- Left flank of a circuit breaker: three rods clamp its stack of poles between this part and its opposite.
- Datum: front lower rod, on the stack's outer face. The other rods lie 95 behind, and 127 behind and 255 up. An M6 screw enters each, the lower two through a foot.
- An earthed steel wall is held by two M5 screws, 41 and 59 in front, 239 up.
- The main shaft ends 33 in front, 186 up. An interlock must reach its 16 mm socket from outside.
- The side cover takes M4 screws from the front, 7 inboard of the stack's face, 10 and 238 up; its seat is 71 in front. Its lip laps the front top edge in three steps that fall 3° forward.
- A hoist lifts the 60 kg breaker by hooks under two places on each flank, 11 and 83 behind, 228 up.
- Indoors, IP20: this part keeps fingers out of the mechanism from the side; 4000 a year.

The part has to clamp, lift and carry a cover, all from one sheet. It is 3 mm S235, stamped, drilled and zinc plated.

- **Lifting:** two tabs, 22 wide, are bent out 7 mm beyond the plate. Each has 11.5 mm of open window under it, so a hook can enter. If only two of the breaker's four tabs carry, each sees 294 N. At 8.5 mm of lever that is 294 × 8.5 / 33 mm³ = 76 MPa, well below the steel's 235.
- **Cover:** two tabs, 14 wide, are bent inward at the front edge. Their 5.4 holes take M4 clinch nuts, because 3 mm of sheet holds only four turns of M4 thread.
- **Top edge:** its three ledges fall 3° forward, parallel to the cover's lip.
- **Holes:** 6.6 for the rods' screws and 5.5 for the wall's leave 0.6 and 0.5 of play. A hole of 19 leaves 1.5 mm round the shaft's socket.
- **Fingers:** the sheet is whole 63 in front of the datum and 163 up, beside the spring-driven mechanism. A hole of 17 there would serve nothing in the breaker, and would be 4.5 mm too wide to stop IP20's 12.5 mm ball. The poles and the shaft's end close the large openings from behind. The widest that stays open to the mechanism is a slot of 8 by 16, so IP20 is met.

The model, in build123d:

```python
"""Left side plate, the mirror image of the right one.
The origin is the breaker's: x runs right from its middle, y to the rear from the side covers' face, z up from under the feet.
The brief's datum, the front lower rod on the stack's outer face, lies at (-189, 77, 14)."""

from math import atan2, cos, degrees, radians, sin, tan
from build123d import *

def polar(p, r, a):
    return (p[0] + r * cos(radians(a)), p[1] + r * sin(radians(a)))


def bearing(p, q):
    return degrees(atan2(q[1] - p[1], q[0] - p[0]))


O = (0, 0)
RIGHT = (1, 0, 0)
REAR = (0, 1, 0)
SIDES = (-1, 1)
CUT = Mode.SUBTRACT
GAP = 0.2
SHUT_OFF = 3  # the lean of an edge along which a mould's halves shut on each other
M5_HOLE = 5.5
M6_HOLE = 6.6
M4_CLINCH = 5.4
HALF_WIDTH = 192
WALL = 2.5
SIDE_T, SIDE_TOP, SIDE_FRONT, SIDE_BACK, SIDE_BOTTOM = 3, 303, WALL + GAP, 214, 3
SIDE_IN = HALF_WIDTH - SIDE_T
TIE_RODS = [(77, 14), (172, 14), (204, 269)]
ARCH, ARCH_OUTER, ARCH_INNER, ARCH_DROP = (124, 157), 37, 25, 6
EARTH_D = 8
LIFT_TABS, LIFT_TAB_W, LIFT_Z, LIFT_OUT, LIFT_WINDOW = [ARCH[0] + 36 * s for s in SIDES], 22, 242, 7, 19
SIDE_HOLES = {4: [(9, 286), (17, 288), (37, 288), (46, 288), (156, 61)], 5: [(204, 254), (47, 101), (190, 98), (18, 24), (110, 167)], 6: [(47, 113)], 8: [(ARCH[0], 213)]}
SIDE_SLOTS, SHAFT_HOLE = {3: (27, 35, 19, 35), 1.4: (18, 21, 218, 240)}, 19
BULKHEAD_Y = 64
BULKHEAD_T = 4
SIDE_LEDGES = [(BULKHEAD_Y + BULKHEAD_T, 44, SIDE_TOP), (44, 12, 299), (9, SIDE_FRONT, 291.5)]  # rear end, front end and level of the ledges that the side cover laps over
SIDE_STEPS = [(y, z - (rear - y) * tan(radians(SHUT_OFF))) for rear, end, z in SIDE_LEDGES for y in (rear, end)]  # they lean with the cover's lip
TAB_Z = 253
TAB_SCREWS = [(18, TAB_Z), (36, TAB_Z)]
WING_SCREW_X = 182
WING_SCREW_Z = (24, 252)
WING_TAB_Y = 6
WING_TAB_W = 14
MAIN = (44, 200)


def side(x=0, origin=O):
    """A side view at x. The point named origin becomes the piece's own."""
    return Plane((x, -origin[0], -origin[1]), x_dir=REAR, z_dir=RIGHT)


def front(y=0):
    return Plane.XZ.offset(-y)


def top(z=0):
    return Plane.XY.offset(z)


def about(u, v, w, h):
    return (u - w / 2, u + w / 2, v - h / 2, v + h / 2)


def outline(*corners, mode=Mode.ADD):
    """A polygon in the open sketch; a corner's third number is its radius."""
    if sum(a[0] * b[1] - a[1] * b[0] for a, b in zip(corners, corners[1:] + corners[:1])) < 0:
        corners = corners[::-1]
    face = Face(Wire.make_polygon([c[:2] for c in corners]))
    for c in corners:
        if len(c) > 2:
            face = face.fillet_2d(c[2], [face.vertices().sort_by_distance((c[0], c[1], 0))[0]])
    add(face, mode=mode)


def rect(box, r=0, mode=Mode.ADD):
    outline(*[(box[u], box[v], r)[:3 if r else 2] for u, v in ((0, 2), (1, 2), (1, 3), (0, 3))], mode=mode)


def discs(d, *centres, mode=Mode.ADD):
    with Locations(*centres):
        Circle(d / 2, mode=mode)


def sector(centre, inner, outer, a, b, mode=Mode.ADD):
    rim, hub = [[polar(centre, r, t) for t in (a, (a + b) / 2, b)] for r in (outer, inner)]
    edges = [Edge.make_line(hub[0], rim[0]), Edge.make_three_point_arc(*rim), Edge.make_line(rim[2], hub[2])]
    add(Face(Wire(edges + ([Edge.make_three_point_arc(*hub[::-1])] if inner else []))), mode=mode)


def angle_section(a, corner, b, t, r):
    """Sheet of thickness t, bent to the inner radius r; a, corner and b lie on its outside."""
    first, second = bearing(a, corner), bearing(corner, b)
    bend = (second - first + 180) % 360 - 180
    inward = 90 if bend > 0 else -90
    inner = polar(corner, t / cos(radians(bend / 2)), first + bend / 2 + inward)
    outline(a, (*corner, r + t), b, polar(b, t, second + inward), (*inner, r), polar(a, t, first + inward))


def raised(sketch, plane, depth, draft=0, mode=Mode.ADD):
    """Extrudes a sketch from its plane; with draft, its walls lean in."""
    bodies = [Solid.extrude(face, plane.z_dir * depth) for face in sketch.faces()]
    if draft:
        bodies = [b.draft([f for f in b.faces() if abs(f.normal_at().dot(plane.z_dir)) < 0.5], plane, draft if depth > 0 else -draft) for b in bodies]
    add(bodies, mode=mode)


def bosses(plane, d, centres, depth, draft=0, mode=Mode.ADD):
    with BuildSketch(plane) as sketch:
        discs(d, *centres)
    raised(sketch.sketch, plane, depth, draft, mode)


def holes(plane, d, centres, depth, draft=0):
    bosses(plane, d, centres, depth, draft, CUT)


def make_right_side_plate():
    bend = 2 * SIDE_T
    with BuildSketch() as crescent:
        sector(ARCH, 0, ARCH_OUTER, -4, 184)
        discs(2 * ARCH_INNER, polar(ARCH, ARCH_DROP, 270), mode=CUT)
        fillet(crescent.vertices(), 4)
    with BuildPart() as p:
        with BuildSketch(side(SIDE_IN)):
            outline((SIDE_FRONT, SIDE_BOTTOM), (SIDE_BACK, SIDE_BOTTOM, 2), (SIDE_BACK, SIDE_TOP, 2), *SIDE_STEPS)
            for d, centres in SIDE_HOLES.items():
                discs(d, *centres, mode=CUT)
            discs(SHAFT_HOLE, MAIN, mode=CUT)
            discs(M6_HOLE, *TIE_RODS, mode=CUT)
            discs(M5_HOLE, *TAB_SCREWS, mode=CUT)
            discs(EARTH_D, ARCH, mode=CUT)  # for the M8 earth stud of the right plate; in the left one it stays empty
            add(crescent.sketch, mode=CUT)
            for r, slot in SIDE_SLOTS.items():
                rect(slot, r, CUT)
            for y in LIFT_TABS:
                rect(about(y, LIFT_Z - 2, LIFT_TAB_W + 2 * SIDE_T, LIFT_WINDOW), 1, CUT)
            for z in WING_SCREW_Z:
                rect((0, WING_TAB_Y + bend + 1.5, z - WING_TAB_W / 2 - SIDE_T, z + WING_TAB_W / 2 + SIDE_T), 1, CUT)
        extrude(amount=SIDE_T)
        for y in LIFT_TABS:  # the lifting plates hook under these
            with BuildSketch(front(y)):
                angle_section((SIDE_IN, LIFT_Z + bend + 2), (SIDE_IN, LIFT_Z), (HALF_WIDTH + LIFT_OUT, LIFT_Z), SIDE_T, SIDE_T)
            extrude(amount=LIFT_TAB_W / 2, both=True)
        for z in WING_SCREW_Z:
            with BuildSketch(top(z)):
                angle_section((HALF_WIDTH, WING_TAB_Y + bend + 2), (HALF_WIDTH, WING_TAB_Y), (WING_SCREW_X - 8, WING_TAB_Y), SIDE_T, SIDE_T)
            extrude(amount=WING_TAB_W / 2, both=True)
        holes(front(WING_TAB_Y), M4_CLINCH, [(WING_SCREW_X, z) for z in WING_SCREW_Z], -SIDE_T)  # M4 clinch nuts
    return p.part


piece = make_right_side_plate()

with BuildPart() as p:
    add(piece)
    mirror(about=Plane.YZ, mode=Mode.REPLACE)

result = p.part
```
